- A brace under the arm that carries a machine's safety-line eye.
- Datum: the centre of an M6 threaded hole in the underside of a rib on the machine's body. The rib's round end is 6 mm in front of it.
- The arm's underside is 46 mm higher, with a 6.6 mm hole 126 mm further out. Both faces are level.
- The body's wall stands 8 mm behind the datum; a cover's inside is 136 mm in front of it.
- A foam block begins 17 mm to one side.
- Load: 4.1 kN of pull between the two holes, once, when the line catches a fall. It must not yield.
- Sea water.
- 30 a year.

Two level faces at different heights, with a pull between them, ask for a slanted bar with two flat feet. I laser-cut that whole profile on its side from 12 mm 6061-T6 plate. A bent bar would straighten at its bends under the pull; here the corners are solid. It is hard anodised.

The slanted part is about 12 mm square. Its 142 mm² takes 4,100 N at 29 MPa. The pull runs in a straight line between the bolted faces, though, and passes 8.5 mm off the bar's middle at the lower corner. That adds 35 N m / 280 mm³ = 125 MPa. The sum, about 155 MPa, stays under the alloy's 240 MPa. Beside the lower bolt hole only 5.4 mm of width is left, so a pull test must prove that joint.

The lower end has a 6.6 mm clearance hole for a bolt up into the rib. The upper end is threaded M6, so its bolt goes in from above.

CAD program (build123d, mm):

```python
"""Eye stay. The brief's datum lies at (-53, -52, 169); -x points out from the body, and +z is up."""

from build123d import *

CLEAR = {3: 3.4, 4: 4.5, 5: 5.5, 6: 6.6, 10: 10.2}
CHASSIS_W = 90
SPACER = 5
EYE_X = -192
EYE_Y = -52
EYE_Z = 215
ARM_ROOT = -CHASSIS_W / 2 - 0.5
ARM_TIP = EYE_X + SPACER
STAY_Z = 169
STAY_T = 12
STAY_FOOT, STAY_HEAD = (-CHASSIS_W / 2 - 8, EYE_Y), (ARM_TIP + 8, EYE_Y)
UP = (Align.CENTER, Align.CENTER, Align.MIN)


def post(d, z0, z1, mode=Mode.ADD):
    with Locations((0, 0, min(z0, z1))):
        Cylinder(d / 2, abs(z1 - z0), align=UP, mode=mode)


def bore(d, z0, z1):
    post(d, z0, z1, Mode.SUBTRACT)


with BuildPart() as stay:
    with BuildSketch(Plane.XZ.offset(-EYE_Y)) as side:
        Polygon((ARM_ROOT, STAY_Z - STAY_T), (ARM_ROOT, STAY_Z), (ARM_ROOT - 15, STAY_Z), (ARM_TIP + 18, EYE_Z), (ARM_TIP, EYE_Z), (ARM_TIP, EYE_Z - STAY_T),
                (ARM_TIP + 16, EYE_Z - STAY_T), (ARM_ROOT - 17, STAY_Z - STAY_T), align=None)
        fillet(side.vertices(), 1)
    extrude(amount=STAY_T / 2, both=True)
    with Locations(STAY_FOOT):
        bore(CLEAR[6], STAY_Z - STAY_T, STAY_Z)
    with Locations(STAY_HEAD):
        bore(6, EYE_Z - STAY_T, EYE_Z)

result = stay.part
```
